- Four of these hold the electronics deck of a wheeled reception robot above its chassis plate. The robot's whole upper frame stands on that deck.
- Datum: centre of the chassis plate's top face. The posts stand at x ±105, y ±95 mm.
- Below: the steel plate, 5 mm thick, with a 6.6 mm hole on each post's axis, open from underneath.
- Above: the steel deck, 4 mm thick, its underside 153 mm over the datum, with matching 6.6 mm holes open from above.
- Loads: up to 30 kg resting on the four. A visitor's pull of 100 N on a forearm, 822 mm above the datum and 217 mm to its side, adds about 216 N of tension or compression per post and, with its twist, up to 59 N sideways.
- Dry indoor use.
- 400 a year.

The post has to keep two plates 153 mm apart and resist a small sideways load. Both plates are open on their far side, so one screw into each end is enough. That makes the part a length of 16 mm round 6061 bar, sawn to 153 mm and tapped M6 at both ends.

Strength hardly matters. With both ends held, 59 N bends it with 59 × 153/2 = 4.5 N m, about 11.5 MPa through the tapped end. The diameter is there for the end faces: they seat 8 mm out from the screw, so the clamped joint resists rocking, and 5 mm of metal remains around the thread.

The threads are 15 mm deep, with the drill going 3 mm further for the tap's lead. An M6 × 16 screw through either plate then engages 11 or 12 mm and cannot bottom. The sawn ends must be square, since they set the deck level.

The part in build123d (millimetres):

```python
"""Deck post, about the middle of its lower end, which stands on the chassis plate; z is up."""

from build123d import *

CHASSIS_Z = 72
CHASSIS_T = 5
FLOOR_Z = CHASSIS_Z + CHASSIS_T
DECK_Z = 230
DECK_POST_D = 16
PITCH = {2.5: 0.45, 3: 0.5, 4: 0.7, 5: 0.8, 6: 1, 8: 1.25}
ABOVE, BELOW = (Align.CENTER, Align.CENTER, Align.MIN), (Align.CENTER, Align.CENTER, Align.MAX)


def drill(places, d, depth):
    """Holes down each place's z, from a little above it."""
    with Locations(*(place * Pos(0, 0, 2) for place in places)):
        Cylinder(d / 2, depth + 2, align=BELOW, mode=Mode.SUBTRACT)


def tap_blind(places, size, depth):
    """A thread of that depth, and the tap drill's hole three pitches beyond it."""
    drill(places, size, depth)
    drill(places, round(size - PITCH[size], 1), depth + 3 * PITCH[size])


long = DECK_Z - FLOOR_Z
with BuildPart() as post:
    Cylinder(DECK_POST_D / 2, long, align=ABOVE)
    tap_blind([Pos(0, 0, long), Rot(180, 0, 0)], 6, 15)

result = post.part
```
